First of a numbered set of three in a welding positioner's chuck, this jaw grips work of 15 to 100 mm from outside and 90 to 170 mm from inside, can be turned end for end for larger work, and should take bolted-on top jaws. Heights are from the table: it slides radially in a way 20 mm wide with its floor at 20.2 mm and a T-slot 28 mm wide at 29 to 35 mm, in a rib 41 mm high; below it a scroll's spiral ridge, 5.5 mm wide, 12 mm in pitch and 20 to 25 mm high, covers radii of about 60 to 85 mm, and with the jaw's tip 12 mm from the axis its gaps cross the jaw's centre line at 66 and 78 mm. The grip is 700 N, spatter and rough pipe wear the faces, and 1,000 a year are needed.

Rough pipe and a sliding scroll both wear the jaw, so it is milled from 42CrMo4 bar, hardened and ground. It is 19.94 mm wide in its 20 mm way.

**Gripping.** The jaw is 80 mm long and 48 mm high above the table, with a step 35 mm long rising to 70 mm. The tip grips outside; the step's back grips inside, and for a 90 mm bore the tip then stands about 9 mm from the axis. The nose tapers to 10 mm. On 15 mm work each jaw has only 26 mm of width at its tip, and square 27.4 mm wings would collide.

**Teeth.** The spiral covers only some 25 mm of radius, so five teeth at 12 mm pitch take over from one another as the jaw travels. They are 5.9 mm thick in 6.5 mm gaps. Both flanks are convex at 35 mm radius, tighter than the spiral, so the jaw also runs reversed.

Two M6 threads behind the step take top jaws.

The part in OpenSCAD (millimetres):

```openscad
// Jaw A.

$fn = 96;

PITCH = 1;  // M6
CORE = 5;
RECESS_Z = 25.3;
JAW_W = 20;
WING_W = 28;
WING_Z = 29;
WING_T = 6;
WAY_PLAY = 0.06;
SCROLL_PITCH = 12;
RIDGE_FROM = 61;
JAW_AT = 12;
JAW_L = 80;
JAW_TOP = 48;
STEP_L = 35;
STEP_TOP = 70;
JAW_HOLES = [47, 68];
TOOTH_W = 5.9;
TOOTH_LOW = 20.5;

JAW_HALF = (JAW_W - WAY_PLAY) / 2;
WING_HALF = WING_W / 2 - 0.3;
WING_LOW = WING_Z + WAY_PLAY / 2;
WING_TOP = WING_Z + WING_T - WAY_PLAY / 2;

number = 0;
eps = 0.01;

module prism(z0, z1) {
    translate([0, 0, z0]) linear_extrude(z1 - z0) children();
}

// A blind thread from z down to z - depth, drilled two pitches further.
module tapped(d, z, depth) {
    translate([0, 0, z - depth]) cylinder(d = d, h = depth + eps);
    translate([0, 0, z - depth - 2 * PITCH]) cylinder(d = CORE, h = 2 * PITCH + eps);
}

module jaw_outline(length, half = JAW_HALF, r = 2) {
    nose = 0.8 * (half - 5);
    hull() {
        polygon([[0, -5], [nose, -half], [nose, half], [0, 5]]);
        for (s = [-1, 1])
            translate([length - r, s * (half - r)]) circle(r);
    }
}

// Convex on both flanks, so that the jaw also runs reversed.
module tooth(half = JAW_HALF) {
    intersection() {
        square([TOOTH_W + 1, 2 * half], center = true);
        translate([-(35 - TOOTH_W / 2), 0]) circle(35, $fn = 360);
        translate([35 - TOOTH_W / 2, 0]) circle(35, $fn = 360);
    }
}

// Each jaw's teeth lie a third of a pitch further out than the last one's.
function tooth_places(number) =
    let (gap = RIDGE_FROM + SCROLL_PITCH * (1 / 2 - 1 / 12 + number / 3) - JAW_AT)
    [for (k = [-5:2])
        let (x = gap + k * SCROLL_PITCH)
        if (4 + TOOTH_W / 2 < x && x < JAW_L - TOOTH_W) x];

difference() {
    union() {
        prism(RECESS_Z, JAW_TOP) jaw_outline(JAW_L);
        prism(RECESS_Z, STEP_TOP) jaw_outline(STEP_L);
        prism(WING_LOW, WING_TOP) jaw_outline(JAW_L, WING_HALF);
        prism(TOOTH_LOW, RECESS_Z + eps)
            for (x = tooth_places(number))
                translate([x, 0]) tooth();
    }
    // for top jaws
    for (x = JAW_HOLES)
        translate([x, 0, 0]) tapped(6, JAW_TOP, 10);
}
```
